On a drone's landing gear, crossbars tie the legs together. Each bar ends in half a collar that lies against a leg. This part is the other half and clamps it there. Datum: the leg's axis; the collar splits along a plane through that axis.

- Leg: tube, 12 mm outside.
- Opposite half: its lug faces stand 0.5 mm back from the split plane.
- Two M3 bolts cross the plane 11 mm to each side of the axis. On this part one has a 5.5 mm round head and the other a 5.5 mm hexagon nut.
- The bar pulls across the leg with up to 110 N; the pump's weight tries to slide the collar down with about 6 N in a landing.
- The collar must grip before its lugs meet, and come off with hand tools.
- Wet with spray; 400 a year, the same part wanted for all four corners.

Few are needed, and the shape has a half-bore, two lugs and cross holes. Printing it in PA12 needs no mould, and the nylon grips the tube without scratching it.

The half-bore is 12 mm, the leg's own size, with a 3 mm wall and 22 mm of length along the leg. The split face stands 0.5 mm back, as on the other half, so a 1 mm gap is left for the bolts to draw on.

The lugs are 4.5 mm thick and 9 mm high, which gives the bolt head and the nut a full seat. The holes are 3.4 mm. With 200 N in each bolt and a friction of 0.3, the collar holds 2 x 400 x 0.3 = 240 N along the leg, far above 6 N. Both lugs are alike, so one shape fits every corner.

CAD program (CadQuery, mm):

```python
"""Cross cap. Half a collar for a leg along z, with a lug to each side."""

import cadquery as cq

M3_CLEAR = 3.4
GEAR_D = 12
CROSS_WALL, CROSS_H, CROSS_GAP, CROSS_SCREW_X, CROSS_LUG_T, CROSS_LUG_D = 3, 22, 1, 11, 5, 9

lugs = (
    cq.Workplane("XZ")
    .slot2D(2 * CROSS_SCREW_X + CROSS_LUG_D, CROSS_LUG_D)
    .extrude(CROSS_LUG_T, both=True)
)
half = (
    cq.Workplane("ZX")
    .workplane(offset=CROSS_GAP / 2)
    .rect(2 * CROSS_H, 4 * CROSS_SCREW_X)
    .extrude(GEAR_D)
)
bore = cq.Workplane("XY").circle(GEAR_D / 2).extrude(CROSS_H, both=True)
screws = (
    cq.Workplane("XZ")
    .rarray(2 * CROSS_SCREW_X, 1, 2, 1)
    .circle(M3_CLEAR / 2)
    .extrude(2 * CROSS_LUG_T, both=True)
)

cap = (
    cq.Workplane("XY")
    .circle(GEAR_D / 2 + CROSS_WALL)
    .extrude(CROSS_H / 2, both=True)
    .union(lugs)
    .intersect(half)
    .cut(bore)
    .cut(screws)
)

result = cap
```
